Water reaches a robot's fixed left shoulder actuator from a valve below it. A line is wanted between the two. The datum is the mouth of the valve's upper fitting, with Z up.

- Valve fitting: at the origin, pointing up. The valve is fitted last, and comes up on to the pipe from below.
- Actuator fitting: mouth at (41.7, −34.8, 57.3). The pipe leaves it along (−0.764, 0.637, −0.101), so the two axes meet at Z = 51.8.
- Both take 8 mm tube with a nut and cutting ring. The tube enters 7 mm; the nut covers 12 mm beyond the mouth and needs straight tube to slide on.
- Pressure is 1.7 MPa at most. The valve's bore is 6 mm.
- It is in view from the side.
- Two a year.

The two axes meet, so one bend of 84° is enough, and a straight run leads into each fitting. I bend it from 8 mm aluminium tube; nothing here moves, so there is no need for a hose.

The wall is 1 mm, which leaves a 6 mm bore to match the valve. Stress is low: 1.7 × 3 / 1 = 5 MPa.

The bend has a 20 mm centre-line radius. Its outer side stretches by 4 / 20 = 20%, so I take 6061 in the softer T4 temper. A much larger radius would eat into the straights. With this one, about 36 mm stays straight outside the upper fitting and 34 mm outside the lower, room for each nut to slide back while the tube goes in. The developed length is about 114 mm.

CAD program (CadQuery, mm):

```python
"""Left line. The origin is under the middle of the robot's foot, Z up; the mouth of the valve's upper fitting is at (60, 72, 432)."""

from math import pi
import cadquery as cq

BELT_PITCH, TEETH = 3, 21
PITCH_R = TEETH * BELT_PITCH / (2 * pi)     # of the actuator's pulley; the water port's axis passes this far from its shaft
SPLAY = 9                                   # each cylinder leans out by this
WATER_PORT_AT = 79
SHOULDER_Z = 401
PITCH_X = 117
UNIONS = {"pitch": (60, 72), "elbow": (46, 104), "abduction": (22, 128), "twist": (16, 160)}
TUBE_SEAT = 7                               # a tube enters its fitting so far: ISO 8434-1, 8L and 10L
LINE_D = 8
LINE_BEND = 20
ELBOW_RISE = 14
ELBOW_NOSE = 20
LINE_VALVE_Z, LINE_VALVE_H = 378, 54        # height of the valve's lower end, and its length


def splayed(side):
    """Frame of the air (1) or water (-1) side: origin on the pitch circle, Y along the rod, X outward on the air side and inward on the water side."""
    return cq.Location((0, 0, 0), (0, 0, 1), -side * SPLAY) * cq.Location((side * PITCH_R, 0, 0))


def pitch_actuator(side):
    return cq.Location(cq.Plane(origin=(side * PITCH_X, 0, SHOULDER_Z), xDir=(0, -1, 0), normal=(-1, 0, 0)))


def position(frame, point):
    """Where a point of the frame lies."""
    return cq.Vector((frame * cq.Location(point)).toTuple()[0])


def line_path(side):
    """Start, corner and end of the rigid line from the elbow on a pitch actuator down to its stop valve."""
    water = pitch_actuator(side) * splayed(-1)
    end = cq.Vector(side * UNIONS["pitch"][0], UNIONS["pitch"][1], LINE_VALVE_Z + LINE_VALVE_H)
    heart = position(water, (0, WATER_PORT_AT + ELBOW_RISE, 0))
    axis = position(water, (0, 1, 0)) - position(water, (0, 0, 0))
    corner = end + cq.Vector(0, 0, (heart - end).dot(axis) / axis.z)
    return heart + (corner - heart).normalized() * ELBOW_NOSE, corner, end


def line_ends(side):
    """Start, corner and end of the tube itself, which reaches into both fittings."""
    start, corner, end = line_path(side)
    return start - (corner - start).normalized() * TUBE_SEAT, corner, end - cq.Vector(0, 0, TUBE_SEAT)


side = 1

start, corner, end = line_ends(side)
path = cq.Wire.makePolygon([end, corner, start]).fillet(LINE_BEND)
line = (
    cq.Workplane("XY", origin=end.toTuple())
    .circle(LINE_D / 2)
    .circle(LINE_D / 2 - 1)
    .sweep(cq.Workplane(obj=path))
)

result = line
```
